Three colour-splitting glass plates sit in one fluorescence module, each at 45 degrees where two light beams cross. I want one seat that serves all three: one stands upright, two lie on their side.

Datum is the crossing point of the beams. Each glass plate is 18 x 26 x 1 mm, and its coated front face must pass through the datum. One beam, 13 mm across, goes through the glass and on past the seat; the other is reflected in front of it. The seats are bonded into a channel 20.2 mm wide, whose floor lies 10 mm from the datum and whose lid lies 14 mm from it. Along the channel, a stop lies 10.1 mm from each seat's datum: behind the one that stands, and at the foot of each one that lies. In either position the seat must centre itself on the beams. Stray reflections spoil the image. The plates carry only their own weight. With three in each instrument, we need 900 a year.

Black anodised 6061 swallows stray light and is quickly milled, and one shape for all three places triples the batch.

The piece is a wedge within a 20 mm cube. Its two sides, its back and its foot each lie 10 mm from the datum. Standing on its foot, it so centres itself in the channel with 0.1 mm a side. Lying on a side, it is pushed back against one wall, which puts it within 0.1 mm of the beams. Along the channel, its back when it stands, or its foot when it lies, is pushed against the stop, again within 0.1 mm. In a lying seat the two gaps add up and shift the reflected beam by 0.2 mm, which the 1 mm to spare round the beam covers.

The 45-degree face is set back by the glass's thickness, 1 mm square to the face, which brings the coated front through the datum. An opening 15 mm wide lets the 13 mm beam pass with 1 mm to spare each side. It leaves two cheeks of 2.5 mm, joined by a 2.5 mm bridge at the back. The 18 mm glass rests on 1.5 mm of each cheek and is bonded there. The opening's inner corners have a radius of 3.2 mm, for a 6 mm cutter.

CAD program (build123d, mm):

```python
"""Dichroic seat."""

import math
from build123d import *

X, Y, Z = Vector(1, 0, 0), Vector(0, 1, 0), Vector(0, 0, 1)
CUBE = 20
DICHROIC, DICHROIC_OPENING, DICHROIC_OPENING_R = (18, 26, 1), 15, 3.2


def outline(*corners):
    """A closed sketch through corners (a, b), or (a, b, radius) where one is rounded."""
    with BuildSketch() as sketch:
        with BuildLine():
            ends = []
            for k, corner in enumerate(corners):
                here, before, after = (Vector(c[0], c[1]) for c in (corner, corners[k - 1], corners[(k + 1) % len(corners)]))
                radius = corner[2] if len(corner) > 2 else 0
                back, ahead = (before - here).normalized(), (after - here).normalized()
                half = math.acos(max(back.dot(ahead), -1)) / 2
                ends.append((here + back * radius / math.tan(half), here + ahead * radius / math.tan(half)))
                if radius:
                    ThreePointArc(ends[-1][0], here + (back + ahead).normalized() * radius * (1 / math.sin(half) - 1), ends[-1][1])
            for (_, start), (end, _) in zip(ends, ends[1:] + ends[:1]):
                if (end - start).length > 1e-6:
                    Line(start, end)
        make_face()
    return sketch.sketch


def rect(a0, a1, b0, b1, r=0):
    return outline((a0, b0, r), (a1, b0, r), (a1, b1, r), (a0, b1, r))


def plane(axis, at):
    """The sketch plane across an axis: its a and b are the other two coordinates, in their order."""
    return {"x": Plane.YZ.offset(at), "y": Plane.XZ.offset(-at), "z": Plane.XY.offset(at)}[axis]


def pad(axis, start, end, *sketches, mode=Mode.ADD):
    way = {"x": X, "y": Y, "z": Z}[axis] * math.copysign(1, end - start)
    extrude([plane(axis, start) * face for sketch in sketches for face in sketch.faces()], amount=abs(end - start), dir=way, mode=mode)


def cut(axis, start, end, *sketches):
    pad(axis, start, end, *sketches, mode=Mode.SUBTRACT)


h, back, half = CUBE / 2, DICHROIC[2] * math.sqrt(2), DICHROIC_OPENING / 2
tip = h - 2
with BuildPart() as seat:  # holds a plate at 45 degrees with its coated face through the origin; what the plate passes goes along z, between the cheeks
    pad("x", -h, h, outline((-tip, -h), (h, -h), (h, tip), (tip + back, tip), (-tip, -tip - back)))
    cut("z", -h, h, rect(-half, half, -CUBE, half, DICHROIC_OPENING_R))

result = seat.part
```
